Our cargo drone stands on a cage that also braces its arms in flight. This is one of the cage's four vertical members; we need 160 a year.

Heights are from the skid's axis. At the bottom is a level steel sleeve, 46 mm in diameter, round the skid. At the top, a flat steel flange has its underside at 586 mm. On the way up these join it: a lug for an arm's strut at 190 mm, a 32 mm steel rung at 275 mm, and a 38 mm steel socket for a cross beam at 401 mm.

The strut's pin lies 42 mm out from the member's axis. At proof load it pulls with 11 kN, outward and 44° upward. All neighbours are S355 and become one frame with this part. It stands in wet grass and takes knocks.

The strut decides this member. The level part of its pull is 7.9 kN, 190 mm up a span of 401 mm between skid and beam. That bends the leg with about 0.79 kN m. A tube of 40 x 3 mm has a section modulus of 3,000 mm³, so it would see about 260 MPa if the skid held its foot firmly. A skid that bends and the lug's offset both add to that, and too much. About the beam's socket the strut turns the leg with 7.9 kN x 211 mm + 7.6 kN x 42 mm, or 2.0 kN m. The skid is an aluminium tube of 40 x 2.5 mm, held by the raked legs 249 mm to the side. As a beam on the sleeves there, it gives over 4 mm for each kN, and so takes only about 1.3 kN at the foot of such a tube. That leaves about 1.5 kN m at the socket, or 490 MPa.

Welded aluminium would yield, and so would S355, at 355 MPa: a leg with a 3 mm wall would stay bent after proof load. So the wall is 8 mm, with the outside kept at 40 mm, and the section modulus 5,470 mm³. This stiffer leg leans less on the skid, which takes only about 0.9 kN. The socket then sees about 1.6 kN m, or 300 MPa, for 2 kg more a leg. That leaves a limited reserve, which a proof test must confirm.

A round tube is equally stiff toward the strut, the rung and the beam, which come from different sides. It is sawn from stock and welded to its neighbours.

The top is cut square for the flange. The foot is coped to the 46 mm sleeve, so the weld runs round a close joint. There are no holes to weaken the wall. Powder coat goes on after welding.

CAD program (CadQuery, mm):

```python
"""Upright leg. It lies along x, which points up on the drone; the skid's axis is the z axis."""

import cadquery as cq

ARM_Z = 675
DECK_GAP = 96
BOTTOM_T = 4
DECK_FLOOR = ARM_Z - DECK_GAP / 2
DECK_UNDER = DECK_FLOOR - BOTTOM_T
SKID_Z = 25
LEG_D = 40
LEG_WALL = 8  # the skid gives at the foot, so the strut bends the leg hard at the beam's socket: 3 would yield
SHOE_D = 46
FLANGE_T = 12
LEG_H = DECK_UNDER - FLANGE_T - SKID_Z


def tube(d, wall, start, end):
    """A length of tube along x."""
    return (
        cq.Workplane("YZ")
        .workplane(offset=start)
        .circle(d / 2)
        .circle(d / 2 - wall)
        .extrude(end - start)
    )


def make_upright_leg():
    shoe = cq.Workplane("XY").circle(SHOE_D / 2).extrude(LEG_D, both=True)
    return tube(LEG_D, LEG_WALL, 0, LEG_H).cut(shoe)


result = make_upright_leg()
```
